Beside a machine bed runs a shallow sheet-steel tray in which a moving cable rolls. It is 120 mm wide and 1,560 mm long, and its centre line is 220 mm out from the bed's vertical steel side. That side is two tubes, each 250 mm high, one welded on top of the other; their 12 mm corner radii leave a groove from 288 to 312 mm above the floor. Three brackets at 700 mm spacing carry it; we need 150 a year. The tray's flat underside must lie level, 335 mm above the floor, and be supported over its full width. Tray and cable weigh only a few kilograms, but sooner or later somebody steps on it, so count on 800 N at the tray's centre line over one bracket. Wood dust settles everywhere.

A foot on the tray bends the bracket with 800 N x 220 mm = 176 N m at the bed. Flat bar of sensible thickness would sag, so the bracket is an angle, 100 x 65 x 7 mm, with the wide leg on top.

The 100 mm leg gives the tray a broad, level seat to weld to. The 65 mm leg hangs below as the rib. The section's modulus at the rib's lower edge is about 7,800 mm³, which gives 23 MPa in the full section, a tenth of the yield of S235.

The groove between the tubes sets the rib's depth. The rib of a 100 x 40 x 4 mm angle would end 295 mm above the floor, with its lower 17 mm facing the groove. Only the upper 23 mm of that section would meet flat steel; their modulus of about 590 mm³ gives 300 MPa, above the yield of 235 MPa. The 65 mm rib reaches 18 mm down the lower tube's flat side, and even without the 24 mm over the groove the modulus is about 5,700 mm³, which gives 31 MPa.

The length is 280 mm, from the bed's side to the tray's outer edge, so no part of the tray's width hangs free. With the rib below, there is no upstanding edge to foul the tray.

Both ends are square saw cuts and there are no holes: one cut from stock angle, then welding to bed and tray. The 100 x 65 x 7 mm angle is a stock rolled size; 100 x 40 x 4 mm is not.

CAD program (build123d, mm):

```python
"""Side tray arm, drawn upside down: the tray's seat is the face at z = 0, and the rib points up. X runs out from the bed."""

from build123d import *

EDGE_BREAK = 0.3
TUMBLE_L, TUMBLE_VOLUME = 200, 150000  # smaller pieces are tumbled instead
SIDE_ARM = (100, 65, 7)  # the rib reaches past the groove between the bed's tubes
SIDE_ARM_L = 280
SIDES = (-1, 1)


def tumbled(solid):
    return max(solid.bounding_box().size) <= TUMBLE_L and solid.volume < TUMBLE_VOLUME


def break_ends(builder, mitres=(0, 0)):
    """Breaks the sawn ends of a section along X: a square end all round, a mitre at its tip."""
    if tumbled(builder.part):
        return
    for s, mitre in zip(SIDES, mitres):
        end = builder.edges().group_by(Axis.X)[0 if s < 0 else -1]
        if mitre:
            tip = end[0].center()
            split(bisect_by=Plane(tip - Vector(s * EDGE_BREAK, 0), z_dir=(-s, -tip.Y / abs(tip.Y), 0)))
        else:
            chamfer(end, EDGE_BREAK)


w, h, wall = SIDE_ARM
with BuildPart() as part:
    with BuildSketch(Plane.YZ):
        Polygon((0, 0), (w, 0), (w, wall), (wall, wall), (wall, h), (0, h), align=None)
    extrude(amount=SIDE_ARM_L / 2, both=True)
    break_ends(part)

result = part.part
```
